- Holds a pair of angular contact bearings down in their housing, at the foot of a lifting screw.
- Datum: screw axis and the housing's top face.
- Bearings: outside 35 mm, their outer rings flush with the housing's top. The inner ring, 21.4 mm across, and a 21 mm spacer above it turn with the screw.
- Housing: 62 mm across, 26 high, with four through holes for M6 on a 49 mm circle. The threads are in the plate under it.
- When the lift is driven onto its lower stop, the screw pulls up with 2.25 kN.
- Free height above: 40 mm.
- Indoors, some grease.
- 800 pieces yearly.

This is a plain ring, so it is laser-cut from 5 mm S235 and drilled in the housing's own jig, which makes the four 6.6 mm holes line up.

The bore is 29 mm. It covers the bearing's outer ring by 3 mm all round and stays 4 mm clear of the turning spacer. The outside is 62 mm, like the housing.

The upward pull acts on the ring near its bore, about 8.5 mm inside the screws. That gives 2,250 × 8.5 = 19 N·m, spread round the screw circle. With the holes taken off, 5 mm of steel sees about 36 MPa. The long M6 screws clamp cap, housing and base plate together, so the cap needs no threads of its own. There is height enough for ordinary socket heads.

The part in CadQuery (millimetres):

```python
"""Bearing cap."""

import cadquery as cq

THRUST_BEARING = (15, 35, 11)
HOUSING_D = 62
HOUSING_CIRCLE = 49
CAP_T = 5
CLEAR = {3: 3.4, 4: 4.5, 5: 5.5, 6: 6.6, 8: 9, 10: 11}  # clearance holes

result = (
    cq.Workplane("XY")
    .circle(HOUSING_D / 2)
    .circle(THRUST_BEARING[1] / 2 - 3)
    .extrude(CAP_T)
    .faces(">Z")
    .workplane(origin=(0, 0, CAP_T))
    .polarArray(HOUSING_CIRCLE / 2, 45, 360, 4)
    .hole(CLEAR[6])
)
```
